Near each end of a pool robot's brush roller sits a foam ring that grips wet tile, and this piece drives and holds it. The roller's core is 48 mm across with four grooves, 2.6 mm wide and 2.2 mm deep. The ring is 28 mm wide and 92 mm outside, with a bore of 48 mm and eight slots out to a diameter of 64 mm, which narrow from 3 mm at the outer face to 2 mm at the brush. It lies directly against the brush, and 8 mm remain between it and the rim of the roller's end drum, an open cup 61 mm inside and 66 mm outside. A ring may have to pass 2.5 N m. Worn rings are replaced by hand. Volume: 80,000 a year, in chlorinated water.

The part must slip into a foam ring by hand, so I mould it in soft TPE, drawn along its axis.

A hub 28 mm long lies inside the ring. It is 52 to 52.5 mm across, so it stretches the 48 mm bore by about 8% and holds it without glue. Friction on wet foam can't be trusted with the torque, so eight splines, up to 3 mm wide and 64 mm over their tips, enter the ring's slots. At 2.5 N m each presses with about 11 N over 6 x 26 mm, or 0.07 MPa. That squeezes a medium sponge foam by about a quarter, and a soft one much further. So the ring needs a foam that takes at least 0.07 MPa at 25% squeeze, and its data sheet must show this before rings are ordered.

Inside, the bore is 48.2 mm, with four keys 2.3 mm wide for the core's grooves. The outer 8 mm fills the gap to the end drum, which keeps the ring from moving outward. It carries 16 thin fins, 74 mm across, which bear on the drum's rim; the 55 mm sleeve alone would slip inside it. They end 9 mm above the floor and don't sweep it.

The model, in CadQuery:

```python
"""Brush collar."""

import math
import cadquery as cq

TUBE_D = 48
KEYS = 4
RING_W = 28
SLEEVE_D = 55
SLEEVE_BORE = TUBE_D + 0.2
FINS = 16
COLLAR_D, COLLAR_W = 74, 8
RING_HUB, SPLINES, SPLINE_D, SPLINE_T = 52, 8, 64, 3  # the collar's hub, which stretches and drives the ring


def slope(degrees):
    return math.tan(math.radians(degrees))


hub_r = (RING_HUB + 0.5) / 2

# sleeve, with the splined hub inside the climbing ring
collar = (
    cq.Workplane("XZ")
    .polyline([
        (SLEEVE_BORE / 2, -RING_W),
        (hub_r - RING_W * slope(0.5), -RING_W),
        (hub_r, 0),
        (SLEEVE_D / 2, 0),
        (SLEEVE_D / 2, COLLAR_W),
        (SLEEVE_BORE / 2, COLLAR_W),
    ])
    .close()
    .revolve(360, (0, 0, 0), (0, 1, 0))
)

keys = (
    cq.Workplane("XY", origin=(0, 0, -RING_W))
    .polarArray(TUBE_D / 2, 0, 360, KEYS)
    .rect(3.8, 2.3)
    .extrude(RING_W + COLLAR_W)
)
collar = collar.union(keys)

brush_fin = (
    cq.Workplane("XY")
    .polyline([(SLEEVE_D / 2 - 1, -1.2), (COLLAR_D / 2, -0.6), (COLLAR_D / 2, 0.6), (SLEEVE_D / 2 - 1, 1.2)])
    .close()
    .extrude(COLLAR_W)
)
for k in range(FINS):
    collar = collar.union(brush_fin.rotate((0, 0, 0), (0, 0, 1), 360 * k / FINS))

# splines grow smaller downward
spline_x0, spline_x1 = RING_HUB / 2 - 1, SPLINE_D / 2
spline = (
    cq.Workplane(cq.Plane(origin=(0, 0, 0), xDir=(1, 0, 0), normal=(0, 0, -1)))
    .center((spline_x0 + spline_x1) / 2, 0)
    .rect(spline_x1 - spline_x0, SPLINE_T)
    .extrude(RING_W - 2, taper=1)
)
for k in range(SPLINES):
    collar = collar.union(spline.rotate((0, 0, 0), (0, 0, 1), 360 * k / SPLINES))

result = collar
```
